Design the bracket that holds the threaded end of a pivot screw. The screw carries the drawout locking lever of an indoor circuit breaker.

- Datum: the screw's axis, at the plane where its 8 mm shoulder ends. Beyond this plane is an M6 thread 11 mm long, which takes a nut 5.2 mm high.
- A steel rail's flat top lies 16.0 mm below the axis. It reaches 5 mm inboard of the plane and 11 mm outboard.
- The lever's wall is 0.2 mm outboard of the plane. Near the pivot it comes no lower than 10 mm below the axis as it rocks.
- A bearing block stands on the rail from 3.6 mm outboard of the plane. Under the pivot it has an opening 30 mm long and 3.7 mm high.
- Load: 0.8 kN on the screw, along the rail, either way.
- 400 a year.

The rail offers only 5 mm inboard of the screw's shoulder, too little for a foot. So the bracket is an angle whose foot turns outboard, under the lever and into the opening of the bearing block. The foot reaches 11 mm past the upright face and is 28 mm long, which leaves 1 mm at each end of the opening.

Sheet of 2.66 mm passes under the 3.7 mm opening with 1 mm to spare. With the nut it uses 7.9 of the thread's 11 mm. The load acts along the rail, in the plane of the upright leg, where the sheet is stiff: 800 × 13.3/348 = 31 MPa at its root.

The hole is 6.2 mm, so the shoulder's end seats on the face and the nut clamps it there. The leg rises 13 mm above the axis. The piece is laser-cut, bent once, welded to the rail and painted with it, for which mild steel is suited.

The model, in CadQuery:

```python
"""Release cheek."""

import cadquery as cq

GA12 = 2.66
GA11 = 3.04
DECK_Z = 291
RAIL_T = GA11
RAIL_TOP = DECK_Z + RAIL_T
RELEASE_PIVOT = (-252, 310)
CHEEK_HALF = 14

# Heights from the release pivot
foot = RAIL_TOP - RELEASE_PIVOT[1]
top = 323 - RELEASE_PIVOT[1]

cheek = (
    cq.Workplane("XZ")
    .polyline([
        (-11, foot),
        (GA12, foot),
        (GA12, top),
        (0, top),
        (0, foot + GA12),
        (-11, foot + GA12),
    ])
    .close()
    .extrude(CHEEK_HALF, both=True)
)

# The bend: inside radius GA12, outside radius one thickness more
cheek = cheek.edges(cq.selectors.NearestToPointSelector((0, 0, foot + GA12))).fillet(GA12)
cheek = cheek.faces("<Z").edges(">X").fillet(2 * GA12)

# Pivot hole
cheek = cheek.cut(cq.Workplane("YZ").circle(6.2 / 2).extrude(GA12))

result = cheek
```
